A cargo drone stands on four straight legs, splayed outward by 17.5 degrees. Please design the leg itself. Its fittings are settled, and we can't make carbon-fibre tube.

Datum is the leg's lower end, measured along the leg.
- Foot fitting: 25.25 mm bore, slit and clamped, from 0 to 28 mm. The skid's axis lies 11 mm below the datum.
- Tray clamp: 25.1 mm bore, 18 mm long, centred at 211 mm.
- Upper socket: 25.1 mm bore from 359 mm to its floor at 394 mm. An M4 bolt crosses it at 376 mm, fore and aft, at right angles to the splay.

A hard landing pushes each skid joint straight up with 140 N. Count on no help from the tray. Every gram costs flight time. 800 a year.

The fittings fix the outside and the length, so material and wall are what remain. I take standard 6061-T6 tube, 25 mm in diameter, sawn to 394 mm, drilled and anodised.

The landing bends the leg most where it enters the upper socket. The lever is (359 + 11) x sin 17.5° = 111 mm, which makes 15.6 N m. With a 1 mm wall the section modulus is 435 mm³, and the bending stress 36 MPa, far under the roughly 240 MPa yield. A thicker wall would only add weight. One leg weighs about 80 g.

The cross bolt's hole is 4.5 mm, through both walls. The bolt runs fore and aft while the leg bends sideways, so the hole lies on the neutral axis and costs little strength.

The leg needs no other holes, because foot and tray fittings clamp on its plain outside.

The model, in build123d:

```python
"""Leg."""

from build123d import *

UP = (Align.CENTER, Align.CENTER, Align.MIN)
M4_FREE = 4.5
DOWEL_HOLE = 3.1
LEG_D = 25
LEG_WALL = 1
LEG_L = 394
SOCKET_BASE = 10
SOCKET_BOLT_Z = -28


def bore(d, start, way, length):
    """A hole from a point along a direction, in the part being built."""
    with Locations(Plane(start, z_dir=way)):
        Cylinder(d / 2, length, align=UP, mode=Mode.SUBTRACT)


LEG_HOLE = LEG_L + SOCKET_BASE + SOCKET_BOLT_Z
d = LEG_D
wall = LEG_WALL
length = LEG_L
holes = [LEG_HOLE]
hole_d = M4_FREE
dowels = ()

with BuildPart() as piece:
    with BuildSketch():
        Circle(d / 2)
        Circle(d / 2 - wall, mode=Mode.SUBTRACT)
    extrude(amount=length)
    for z in holes:
        bore(hole_d, (0, -d, z), (0, 1, 0), 2 * d)
    for z in dowels:
        bore(DOWEL_HOLE, (0, 0, z), (1, 0, 0), d)

result = piece.part
```
